- Two of these stand side by side under each end of a saw's travelling bridge and join its lower beam to a foot plate.
- The beam above is a tube 250 wide in the direction of travel, with outside corner radii of 16. The foot plate below is 322 long in that direction.
- The gap between beam and foot plate is 60.
- The outer riser's centre is 30 in from the beam's end, and nothing may stand out past that end. The inner one is 170 further in.
- Both faces are welded. The bridge is then stress-relieved in a furnace.
- Load: up to 8 kN downward if one riser takes a whole bridge end, and up to 5 kN along the direction of travel from the drive.
- 480 a year.

A solid block would fill the gap but would be heavy and slow to heat for welding. Square tube 60 x 60 x 8 in S235, laid along the direction of travel, gives the height without machining.

I saw it to 218. The beam is 250 wide but its corners are rounded by 16, so 218 is exactly the flat underside. A longer piece would hang over the radius with nothing to weld to.

The two upright walls carry the load: 8,000 / (2 x 8 x 218) = 2.3 MPa. The drive force runs along the tube's length, where those walls are stiffest. The tube's own rounded edges leave a groove for the long welds. Both ends stay open, so the furnace needs no vent hole.

The part in CadQuery (millimetres):

```python
"""Riser."""

import cadquery as cq

CHORD = (250, 100, 8)
RISER = (60, 60, 8)


def tube(section, length, r=None):
    """A hollow section along z."""
    w, h, wall = section
    r = r or 2 * wall
    outer = cq.Workplane("XY").rect(w, h).extrude(length).edges("|Z").fillet(r)
    bore = (
        cq.Workplane("XY")
        .rect(w - 2 * wall, h - 2 * wall)
        .extrude(length)
        .edges("|Z")
        .fillet(r - wall)
    )
    return outer.cut(bore)


result = tube(RISER, CHORD[0] - 4 * CHORD[2])
```
